A small vacuum valve is lifted by air and shut by a spring. This part houses the piston. Heights are from its foot.

- Below: a square bonnet, 48 × 48 mm. Above: a cap of the same size at 67. Four M5 screws, 37 mm apart each way, clamp the stack.
- Stem: 7.95 mm, through the foot. An O-ring, 8 × 2 mm, seals it there.
- Piston: 39.9 mm, from 16 to 24 when shut, 12 mm of stroke upward. It has its own O-ring, 2.5 mm cord in a groove of 36 mm, and is put in from above.
- Spring: 32 mm outside, between piston and cap.
- Air: 5.5 bar through a G1/8 fitting on the side, acting under the piston.
- Frequent strokes with little grease.
- 60 a year.

The stack is 48 mm square, so the cylinder is square bar too, and its corners carry the screws.

- **Material:** 6061, which cuts easily. Bare, at about 110 HV, it is too soft for frequent strokes with little grease, so the part is hard anodised 0.025 mm thick, which gives about 400 HV. Half of the coat's thickness stands proud of the cut surface, so the bore is cut to 40.025 mm and the stem guide to 8.025 mm, to finish at 40 and 8 mm. The G1/8 thread is plugged during anodising. The bore's wear under the sliding seal is still to be tested.
- **Bore:** 40 mm, from 15 up to the top. Air lifts with (1,257 - 50) × 0.55 = 664 N. The piston's cord is squeezed by 20%.
- **Walls:** 4 mm at the flats and 3.4 mm beside the 5.5 mm screw holes. The hoop stress is 0.55 × 20 / 3.4 = 3 N/mm².
- **Floor:** 15 mm thick, because the G1/8 port lies inside it, 8 mm up. A 3 mm hole leads from the port to the bore.
- **Stem seal:** a seat of 11.2 × 2.6 mm in the foot.
- **Mouth:** widened by 0.7 mm a side, to lead the piston's seal in.

Bore and stem guide are cut in one chucking, so they share an axis.

The part in OpenSCAD (millimetres):

```openscad
// Valve cylinder. Its foot is at z = 31, not 0.
// Hard anodised 0.025 thick; bore and stem guide are drawn at their finished sizes.

$fn = 96;
eps = 0.01;

TAP_RUNOUT = 2;  // pitches of drilled hole under a blind thread
CLEAR_5 = 5.5;  // clearance hole for M5
G18_D = 9.7;  // G1/8
G18_PITCH = 0.907;
VENT_D = 3;
G18_DEPTH = 8;
VALVE_W = 48;
VALVE_R = 3;
VALVE_PITCH = 37;
VALVE_STEM = 8;
VALVE_BORE = 40;
CYLINDER_Z = 31;
CYLINDER_FLOOR = 46;
CAP_Z = 98;
STEM_SEAT = [11.2, 2.6];
VALVE_AIR_Z = 39;
VALVE_AIR_WAY = [0, 16];

function corners(w, h) = [for (p = [[-1, -1], [1, -1], [1, 1], [-1, 1]]) [p[0] * w / 2, p[1] * h / 2]];

function tap_drill(d, pitch) = round((d - pitch) * 10) / 10;

VALVE_SCREWS = corners(VALVE_PITCH, VALVE_PITCH);

// Cylinders at points of the XY plane, from a up to b.
module pegs(d, points, a, b) {
    for (p = points)
        translate([p[0], p[1], a])
            cylinder(d = d, h = b - a);
}

// Blind threads from a up to b, with the tap's run-out beyond them.
module tapped_holes(d, points, a, b, pitch) {
    pegs(d, points, a - eps, b);
    pegs(tap_drill(d, pitch), points, b - eps, b + TAP_RUNOUT * pitch);
}

module valve_block(a, b) {
    translate([0, 0, a])
        linear_extrude(b - a)
            offset(r = VALVE_R) offset(delta = -VALVE_R)
                square(VALVE_W, center = true);
}

module valve_cylinder() {
    bore = VALVE_BORE / 2;
    top = CAP_Z;
    difference() {
        valve_block(CYLINDER_Z, top);
        rotate_extrude()
            polygon([
                [0, CYLINDER_FLOOR], [bore, CYLINDER_FLOOR], [bore, top - 2],
                [bore + 0.7, top], [bore + 0.7, top + eps], [0, top + eps]
            ]);
        pegs(VALVE_STEM, [[0, 0]], CYLINDER_Z - eps, CYLINDER_FLOOR + eps);
        pegs(STEM_SEAT[0], [[0, 0]], CYLINDER_Z - eps, CYLINDER_Z + STEM_SEAT[1]);
        pegs(CLEAR_5, VALVE_SCREWS, CYLINDER_Z - eps, top + eps);
        rotate([90, 0, 0])
            tapped_holes(G18_D, [[0, VALVE_AIR_Z]], -VALVE_W / 2, G18_DEPTH - VALVE_W / 2, G18_PITCH);
        pegs(VENT_D, [VALVE_AIR_WAY], VALVE_AIR_Z, CYLINDER_FLOOR + eps);
    }
}

valve_cylinder();
```
